One folding blade of a drone's two-blade propeller, turning anticlockwise seen from above.

- Pivot: 36 mm from the rotor's axis, on an 8 mm screw in a bronze bush, 12 mm outside and 16 mm long, pressed into the blade.
- The root lies between two plates with 1 mm washers, 18 mm apart in all. The other blade's pivot is 72 mm away.
- Propeller diameter 1,092 mm.
- A pair lifts 175 N at 2,700 rpm and 345 N at 3,800 rpm, with at most 15 N m.
- The blade folds by hand, at least 130° either way.
- Pesticide, sun, dust and small knocks; replaced in the field.
- 2,000 a year of this hand. Blades must match in weight without hand work.

Matching weight and a twisted shape at 2,000 a year call for a mould. PA6-GF30 is tough enough for knocks and stiff for its price. The blade is gated at the root, so the glass runs lengthwise, along the pull.

It twists from 17° near the root to 5.5° at the tip, a pitch of about 340 mm over the outer half. The chord is widest, 88 mm, at 115 mm from the pivot and narrows to 18 mm at the tip.

At 3,800 rpm I estimate a pull of 6.6 kN. At 45 mm from the pivot the section is 47 mm by 4.6 on average, so 6,600 / 217 = 30 MPa. Bending from lift comes on top and is to be tested.

The root is 16 mm thick to match the bush. Solid, it would sink and hold voids, so it is cored from both faces: a 4.5 mm wall round the eye, a 2.8 mm rim and a 3.8 mm web. Four ribs lead the load from the thick root into the thin blade. With parallel sides, up to 6 mm deep, they would drag in the mould. So they have 1° of draft a side, which thins them from 2.4 mm at the web to 2.2 mm at the root's faces, 6.1 mm away.

CAD program (build123d, mm):

```python
"""Blade ccw. The origin is on the pivot, halfway up the root: x toward the tip, y toward the leading edge, z up."""

import math
from build123d import *

PROP_D = 1092
BLADE_PIVOT = 36
BLADE_ROOT_T = 16
BLADE_ROOT_R = 15
BLADE_ROWS = [(22, 18, -18, 5.6, 3, 0, 0), (45, 21, -26, 5.6, 2.4, 8, 0), (75, 26, -42, 5.6, 1.4, 16, 0), (115, 32, -56, 5.6, 1, 17, 1), (180, 31, -54, 5.6, 1, 14, 2),
              (260, 27, -47, 5.5, 1, 10.5, 2), (340, 22, -39, 5.1, 1, 8.5, 2), (420, 16, -31, 4.3, 1, 7, 1), (475, 10, -25, 3.2, 1, 6, 0), (PROP_D / 2 - BLADE_PIVOT, -2, -20, 2, 1, 5.5, -5)]
BLADE_BUSH_D = 12
BLADE_EYE_WALL = 4.5
BLADE_WEB = 3.8
BLADE_RIM = 2.8
CUT = Mode.SUBTRACT


def outline(corners):
    """A face from corners (x, y) or (x, y, radius)."""
    with BuildSketch() as sketch:
        with BuildLine():
            Polyline(*[c[:2] for c in corners], close=True)
        make_face()
        for x, y, radius in (c for c in corners if len(c) > 2):
            fillet(sketch.vertices().sort_by_distance((x, y, 0))[0], radius)
    return sketch.sketch.face()


def prism(corners, start, end, plane=Plane.XY):
    return Solid.extrude(plane.offset(start) * outline(corners), plane.z_dir * (end - start))


def turned(corners):
    """A solid of revolution about z from corners (r, z) or (r, z, radius)."""
    return Solid.revolve(Plane.XZ * outline(corners), 360, Axis.Z)


def tapered(levels, plane=Plane.XY):
    """Straight flanks between outlines, each given as (height, corners)."""
    return Solid.make_loft([(plane.offset(z) * outline(corners)).outer_wire() for z, corners in levels], ruled=True)


def pin(d, x, y, z0, z1, draft=1.5):
    """A boss or core pin that is d across at z0 and widens toward z1."""
    return Pos(x, y) * turned([(0, z0), (d / 2, z0), (d / 2 + abs(z1 - z0) * math.tan(math.radians(draft)), z1), (0, z1)])


AEROFOIL_KNOTS, BLADE_RIB = [0, 0.06, 0.14, 0.29, 0.48, 0.72, 0.89, 1], 6
BLADE_RIBS = [(17, 50, 3), (BLADE_RIB, 66, 2), (-BLADE_RIB, 66, 2), (-17.5, 60, -2)]  # place across the blade; distance and height at which each runs out


def aerofoil(row, hand):
    """Points along the upper and the lower side of one section, from the leading edge back."""
    x, lead, trail, thick, edge, angle, rise = row
    chord, sides = lead - trail, []
    for side in (1, -1):
        points = []
        for t in (0, 0.03, 0.1, 0.25, 0.45, 0.7, 0.88, 1):
            half = (edge + (thick - edge) * 2.6 * math.sqrt(t) * (1 - t)) / 2
            camber = 0.14 * chord * t * (1 - t) * min(angle / 10, 1)
            p = Vector(0, lead - t * chord, camber + side * half).rotate(Axis.X, angle)
            points.append(Vector(x, hand * (lead - t * chord) * math.cos(math.radians(angle)), p.Z + rise))
        sides.append(points)
    return sides


def blade_wire(row, hand):
    upper, lower = aerofoil(row, hand)
    curve = lambda points: Edge.make_spline(points, parameters=AEROFOIL_KNOTS)
    return Wire([curve(upper), Edge.make_line(upper[-1], lower[-1]), curve(lower), Edge.make_line(lower[0], upper[0])])


hand = 1

top = BLADE_ROOT_T / 2
middle, face = (1.2 + (BLADE_WEB / 2 - z) * math.tan(math.radians(1)) for z in (0, top))
rib = [(face, -top), (middle, 0), (face, top), (-face, top), (-middle, 0), (-face, -top)]  # a rib's section: 2.4 thick at the web, with 1° of draft a side
plan = lambda less, *radius: [(less - BLADE_ROOT_R, less - 15, 14 - less), (26 - less, less - 20.5, *radius), (26 - less, 20.5 - less, *radius), (less - BLADE_ROOT_R, 15 - less, 14 - less)]
with BuildPart() as piece:
    add(Solid.make_loft([blade_wire(row, hand) for row in BLADE_ROWS]))
    add(tapered([(-top, plan(0.1)), (0, plan(0)), (top, plan(0.1))]))
    add([Pos(0, hand * y) * (prism([(25, -top), (x, z - 0.5), (x, z + 0.5), (25, top)], -2, 2, Plane.XZ) & prism(rib, -2, x - 20, Plane((25, 0, 0), x_dir=(0, 1, 0), z_dir=(x - 25, 0, z))))
         for y, x, z in BLADE_RIBS])  # ribs carry the root into the blade; each is thickest along its middle, inside the blade
    for z in ((BLADE_WEB / 2, top), (-BLADE_WEB / 2, -top)):  # the root is cored round its eye
        pocket = tapered([(z[0], plan(BLADE_RIM, 2)), (z[1], plan(BLADE_RIM - 0.1, 2))])
        cores = (pocket - [pin(BLADE_BUSH_D + 2 * BLADE_EYE_WALL, 0, 0, *z[::-1]), *(Pos(0, y) * prism(rib, 0, 24, Plane.YZ) for y in (-BLADE_RIB, BLADE_RIB))]).solids()
        add([core.fillet(0.6, core.edges().filter_by_position(Axis.Z, z[0] - 0.01, z[0] + 0.01)) for core in cores], mode=CUT)
    Cylinder(BLADE_BUSH_D / 2 - 0.02, BLADE_ROOT_T, mode=CUT)

result = piece.part
```
